This is the lower deck of a quadcopter frame. The arms are clamped under it and the electronics stand on it. Positions are from the frame's middle, x to the right, y aft, in mm.

- Arm root screws, M3, come from below at (±34, ±36) and (0, ±44). Each needs a thread that no spanner has to reach. They end 5 mm above the arms.
- Four more such threads for the pilot's fittings: (±29, 65.25) and (±29, 95.75).
- M3 standoffs: (±31.5, −111), (±27, ±49), (±19.5, 120).
- Boards: 30.5 mm (M3) and 20 mm (M2) squares, centred at y = 0 and y = 80.5.
- Two upright camera plates, 2.5 mm thick, at x = ±10.9, each with 8 mm tabs at y = −96 and −119.
- At full thrust the arms press about 1,540 N along its middle.
- Leads must pass through the nose half.
- 2,000 a year, used outdoors.

The load is modest. At y = 10, between the holes, 58.8 x 3 mm of section carries 1,540 N at about 9 MPa. Phenolic laminate of 3 mm stands that, is light, and can be routed with all its holes from one sheet.

The threads are press nuts in 4.2 mm holes. Their 1 mm flanges lie on top, so the screws pull them into the plate, and 3 mm of plate plus the flange leaves 1 mm of screw showing. The outline swells into ears round the outer nuts and narrows between them to save mass. These nuts need 4.4 mm from their centre to any edge. At (±29, 95.75) this sets the ear's tip, which is at x = ±36 before rounding: the aft flank is then 4.45 mm away, where a tip at ±35.6 would leave only 4.3 mm.

The tab slots are 2.8 x 8.3 mm, which gives the tabs 0.3 mm of play. A finer cutter takes them, and their corners are relieved sideways so that square tabs go in. A 10 mm hole at y = −62 passes leads, and a 13 mm hole at y = −32 only saves weight. Windows in nose and tail have corners of 1.5 mm or more for the cutter.

The model, in CadQuery:

```python
"""Main plate."""

import cadquery as cq

PLATE_T = 3
CHEEK_T = 2.5
M3_HOLE = 3.2
M2_HOLE = 2.2
PRESS_HOLE = 4.2
FRONT_POST, MID_POST, REAR_POST = (31.5, -111), (27, 49), (19.5, 120)
ROOT_BOLT = (34, 36)
HEEL_BOLT = (0, 44)  # where two roots meet
STACK, MINI_STACK = 30.5, 20  # the standard squares of flight boards, M3 and M2
REAR_BAY_Y = 80.5
EAR_X = 29  # four free press nuts beside the rear bay take the builder's fittings from below
CAMERA_W, CAMERA_PLAY = 19, 0.3  # micro camera with M2 side screws
CHEEK_X = (CAMERA_W + CAMERA_PLAY + CHEEK_T) / 2
TAB_L = 8
TAB_PLAY = 0.3
RELIEF_R = 0.9  # room for the cutter in the corners of tabs and slots
FOOT_TABS_Y = (-96, -119)
MAIN = [(0, -128.5, 12), (9, -126.5, 12), (20, -128, 20), (33.5, -128, 11), (37, -106, 4), (31, -99, 3), (31, -56, 5), (39, -36, 5), (35, -23, 5),
        (35, 23, 5), (39, 36, 5), (33, 53, 5), (34, 68, 4), (26.5, 74.5, 3), (26.5, 87.5, 3), (36, 95.8, 4), (26.5, 103.5, 3), (25.5, 126, 3),
        (14, 126, 3), (12.5, 118.5, 3)]
MAIN_NOSE_WINDOW = [(0, -102, 1.5), (6.5, -96.5, 1.5), (6.5, -84.5, 1.5), (0, -79, 1.5)]
MAIN_TAIL_WINDOW = [(0, 96, 2), (8.5, 101, 2), (7, 113, 2)]
MAIN_SLOTS, MAIN_SLOT_W, MAIN_SLOT_POINT = ((-13.5, 13.5), (65, 89.5)), 6.8, 3.5
MAIN_PORTS = ((-62, 10), (-32, 13))  # y and diameter: a hole for leads, and a lightening hole over the front arms' roots
TIE_HOLE = (6, -72)


def outline(corners):
    """A prism of the plate's thickness through corners (x, y, radius)."""
    body = cq.Workplane("XY").polyline([c[:2] for c in corners]).close().extrude(PLATE_T)
    for x, y, radius in corners:
        body = body.edges(cq.selectors.NearestToPointSelector((x, y, PLATE_T / 2))).fillet(radius)
    return body


def both_halves(half):
    """The corners of a right half, closed by their mirror image."""
    return half + [(-x, *rest) for x, *rest in reversed(half) if x]


def tab_slots(body, stations):
    """Slots for the tabs of the camera plates (cheeks), with the corners relieved to the sides."""
    wide, long = CHEEK_T + TAB_PLAY, TAB_L + TAB_PLAY
    tabs = [p for y in stations for p in pair((CHEEK_X, y))]
    dy = long / 2 - RELIEF_R
    reliefs = [(x, y + d) for x, y in tabs for d in (-dy, dy)]
    return (
        body
        .pushPoints(tabs).rect(wide, long).cutBlind(-PLATE_T)
        .pushPoints(reliefs).slot2D(wide + 2 * RELIEF_R, 2 * RELIEF_R).cutBlind(-PLATE_T)
    )


def pair(point):
    x, y = point
    return [(x, y), (-x, y)]


def four(point):
    x, y = point
    return pair((x, y)) + pair((x, -y))


def square(side, y=0):
    return [(dx, y + dy) for dx, dy in four((side / 2, side / 2))]


HEEL_BOLTS = [HEEL_BOLT, (0, -HEEL_BOLT[1])]
ROOT_NUTS = four(ROOT_BOLT) + HEEL_BOLTS
EAR_NUTS = pair((EAR_X, REAR_BAY_Y - STACK / 2)) + pair((EAR_X, REAR_BAY_Y + STACK / 2))
END_POSTS = pair(FRONT_POST) + pair(REAR_POST)
POSTS = four(MID_POST) + END_POSTS

half = MAIN_SLOT_W / 2
slots = [[(0, a, 1.5), (half, a + MAIN_SLOT_POINT, 2), (half, b - MAIN_SLOT_POINT, 2), (0, b, 1.5)] for a, b in MAIN_SLOTS]
plate = outline(both_halves(MAIN))
for window in (MAIN_NOSE_WINDOW, MAIN_TAIL_WINDOW, *slots):
    plate = plate.cut(outline(both_halves(window)))

plate = plate.faces(">Z").workplane(origin=(0, 0, 0))
plate = tab_slots(plate, FOOT_TABS_Y)
for y, d in MAIN_PORTS:
    plate = plate.pushPoints([(0, y)]).hole(d)
plate = (
    plate
    .pushPoints(POSTS + square(STACK) + square(STACK, REAR_BAY_Y)).hole(M3_HOLE)
    .pushPoints(square(MINI_STACK) + square(MINI_STACK, REAR_BAY_Y) + pair(TIE_HOLE)).hole(M2_HOLE)
    .pushPoints(ROOT_NUTS + EAR_NUTS).hole(PRESS_HOLE)
)

result = plate
```
